- Carries a rubber buffer that ends the swing of a robot's arm if the control fails.
- 900 a year.
- Datum: the aluminium housing's flat face, which the pin stands out of at right angles.
- Buffer: 40 mm across, 23 mm long, with a 16 mm bore, moulded onto the pin. The pin may stand out no more than 30 mm.
- Room for holes behind the face: 18 mm across to a depth of 23 mm, then only 10 mm across to 40 mm.
- Load: 3.4 kN sideways, centred 14.5 mm from the face. That is the drive's 140 N m peak at a lever of 41 mm: the pin sits at 69 mm radius, but the arm's flank pushes the buffer along a line that passes 41 mm from the shoulder axis.
- It must not work loose under repeated blows, and must be replaceable from the front.

A sideways blow should go into a close-fitting spigot and not into a thread. The pin is therefore turned from C45 with an 18.5 mm spigot, 0.03 mm under its 16 mm bore. A 22 mm collar, 2 mm thick, bears on the housing and sets the height at 26 mm.

One M6 screw runs right through the pin and draws the collar down. It suits the narrow room deeper in the housing, and its head sits in a counterbore 6.5 mm deep in the free end. Its thread is set with threadlocker, because a blow can shift the pin within its 0.03 mm of play.

At the face the bending moment is 3.4 kN × 14.5 mm = 49 N m. A 16 mm section with a 6.6 mm hole has a modulus of 390 mm³, so the stress is about 126 MPa, well inside what C45 takes. The pin is zinc-plated.

The part in FreeCAD (millimetres):

```python
"""Stop pin. Its spigot takes the blow, and its screw keeps it in."""

import FreeCAD as App
import Part
from FreeCAD import Vector

CLEAR = {3: 3.4, 4: 4.5, 5: 5.5, 6: 6.6, 10: 11}
LEAD_IN = 0.5  # chamfer at bores and spigots
FIT = 0.03  # a pilot is this much under its bore
STOP_PIN, STOP_OUT, STOP_SEAT, STOP_COLLAR, STOP_COLLAR_T = 16, 26, 19, 22, 2
STOP_HEAD_D = 11
STOP_HEAD_DEEP = 6.5


def outline(*points):
    """A closed face through (x, z) points."""
    corners = [Vector(x, 0, z) for x, z in points]
    return Part.Face(Part.makePolygon(corners + corners[:1]))


def stop_pin_outside():
    """z from the free end; the collar bears on the housing."""
    r, collar, spigot, end = STOP_PIN / 2, STOP_COLLAR / 2, (STOP_PIN - FIT) / 2, STOP_OUT + STOP_SEAT - LEAD_IN
    profile = outline((0, 0), (r - LEAD_IN, 0), (r, LEAD_IN), (r, STOP_OUT - STOP_COLLAR_T), (collar, STOP_OUT - STOP_COLLAR_T), (collar, STOP_OUT), (spigot, STOP_OUT),
                      (spigot, end - LEAD_IN), (spigot - LEAD_IN, end), (0, end))
    return profile.revolve(Vector(0, 0, 0), Vector(0, 0, 1), 360)


pin = stop_pin_outside()
pin = pin.cut(Part.makeCylinder(STOP_HEAD_D / 2, STOP_HEAD_DEEP))
pin = pin.cut(Part.makeCylinder(CLEAR[6] / 2, STOP_OUT + STOP_SEAT))

result = pin
Part.show(result)
```
